Between the handlebar tubes of a snow blower, one part carries the hand levers and the lamp, and ties the tubes together. The datum is the levers' pivot axis at the machine's middle: x sideways, y rearwards, z up.

- Tubes: inner faces at x ±232.5, with M6 bolts through them at (y 10, z -40) and (y 20, z -1).
- Two levers at x ±95, 4 mm thick and 14 mm wide, swing from 30° forward to 14° back. This part stops them at both ends; 100 N on a knob gives about 0.5 kN at z 35.
- Each lever's bracket hangs from two M6 screws, 26 mm to the right of the lever, at y -36 and y 30.
- Lamp: two M6 studs at x ±30, z -15; its back is at y -100.
- Two return springs, up to 56 N, pull on 4 mm posts near each tube at y 52, z -53.
- A cover's roof leaves room up to z 42 at the tubes.
- Damp, salt; 20,000 a year.

Everything hangs from one bent sheet. A bridge spans the tubes at z 35, and its ends turn down against their inner faces, where two bolts on each side keep it from tipping. The bridge narrows forward into a tongue that folds down at y -100 to hold the lamp.

I choose 3 mm mild steel, stamped and bent. A moulded bridge would need ribs and inserts to take the levers' knocks. Here the levers pass through slots 6 mm wide whose ends, at y -28 and y 16, are the stops. A leaning lever meets only the upper edge of a slot's end, not its full 3 mm. So 0.5 kN on a 4 mm lever makes that edge yield, at 235 MPa, until it has a flat 500 / (235 x 4) = 0.5 mm wide; it gives about 0.2 mm and then holds.

Six 6.6 mm holes take the bolts at the tubes and the lamp's studs after coating, four more the brackets' screws.

At the rear each end flange runs on into a small ear with a 4 mm hole. A spring post is clinched there, so those holes stay free of powder coat.

The part in CadQuery (millimetres):

```python
"""Panel, in the machine's coordinates: the levers' pivot axis lies at y 1000, z 905."""

from math import cos, radians, tan
import cadquery as cq

SIDES = (1, -1)  # the operator's left, then his right
M6 = 6.6
PLATE = 3
TUBE = 25
HANDLE = [cq.Vector(*p) for p in ((152.5, 570, 256), (152.5, 775, 400), (185, 955, 735), (245, 995, 812), (245, 1036, 960), (245, 1305, 960))]
PANEL_Z = 940
PANEL_FRONT = 900
LAMP_Z = 890
LAMP_STUDS = (-30, 30)
LEVER_X = 95
LEVER_AT = (1000, 905)
LEVER_FRONT = 30
LEVER_SWING = 44
STEM = 14


def both(*corners):
    """Half an outline and its mirror image across the y axis."""
    return [*corners, *((-x, y) for x, y in corners[::-1])]


def bores(d, *places, plane="XY", depth=400):
    """Round holes, square to the plane and to both sides of it."""
    return cq.Workplane(plane).pushPoints(places).circle(d / 2).extrude(depth, both=True)


def block(x0, y0, z0, x1, y1, z1):
    """A box between two opposite corners."""
    return cq.Workplane("XY", origin=(x0, y0, z0)).box(x1 - x0, y1 - y0, z1 - z0, centered=False)


POST = (HANDLE[4] - HANDLE[3]).normalized()
CONSOLE_BOLTS = [HANDLE[3] + POST * s for s in (55, 95)]
GRIP_X = HANDLE[5].x


def stem_edge(lean, height):
    """Where the edge of a leaning lever's stem passes that height above its pivot."""
    return LEVER_AT[0] - height * tan(radians(lean)) - (STEM if lean > 0 else -STEM) / 2 / cos(radians(lean))


PANEL_X, PANEL_END, PANEL_EYE, LEVER_SCREWS = GRIP_X - TUBE / 2, 1044, (1052, 852), [(-26, -36), (-26, 30)]
PANEL_SLOT = [stem_edge(lean, PANEL_Z - LEVER_AT[1]) for lean in (LEVER_FRONT, LEVER_FRONT - LEVER_SWING)]

inside, under = PANEL_X - PLATE, PANEL_Z - PLATE

# the bridge, bent down at both sides
bridge = (
    block(-PANEL_X, 1000, 850, PANEL_X, PANEL_END, PANEL_Z)
    .edges("|Y and >Z").fillet(2 * PLATE)
    .cut(block(-inside, 1000, 850, inside, PANEL_END, under).edges("|Y and >Z").fillet(PLATE))
)

# the front flange for the lamp
flange = (
    block(-55, PANEL_FRONT, LAMP_Z - 30, 55, PANEL_FRONT + 12, PANEL_Z)
    .edges("|X and >Z and <Y").fillet(2 * PLATE)
    .cut(
        block(-55, PANEL_FRONT + PLATE, LAMP_Z - 30, 55, PANEL_FRONT + 12, under)
        .edges("|X and >Z and <Y").fillet(PLATE)
    )
)

deck = (
    cq.Workplane("XY", origin=(0, 0, under))
    .polyline(both((55, PANEL_FRONT + 10), (125, 930), (PANEL_X - 12, 1000), (PANEL_X - 12, 1010)))
    .close()
    .extrude(PLATE)
)

slots = (
    cq.Workplane("XY", origin=(0, 0, 930))
    .pushPoints([(s * LEVER_X, sum(PANEL_SLOT) / 2) for s in SIDES])
    .rect(6, PANEL_SLOT[1] - PANEL_SLOT[0])
    .extrude(20)
)

# these ears carry the posts of the clutch levers' springs
ear = (
    cq.Workplane("YZ", origin=(inside, 0, 0))
    .polyline([(1028, 851), (1028, 859), (1059, 859), (1059, 845), (1038, 845)])
    .close()
    .extrude(PLATE)
    .edges("|X and >Y").fillet(5)
    .edges(cq.selectors.NearestToPointSelector((PANEL_X - PLATE / 2, 1038, 845))).fillet(8)
)

panel = (
    bridge.union(deck)
    .union(flange)
    .cut(slots)
    .union(ear)
    .union(ear.mirror("YZ"))
    .cut(bores(4, PANEL_EYE, plane="YZ"))
    .cut(bores(M6, *((p.y, p.z) for p in CONSOLE_BOLTS), plane="YZ"))
    .cut(bores(M6, *((x, LAMP_Z) for x in LAMP_STUDS), plane="XZ", depth=1000))
    .cut(bores(M6, *((s * LEVER_X + x, LEVER_AT[0] + y) for s in SIDES for x, y in LEVER_SCREWS), depth=1000))
)

result = panel
```
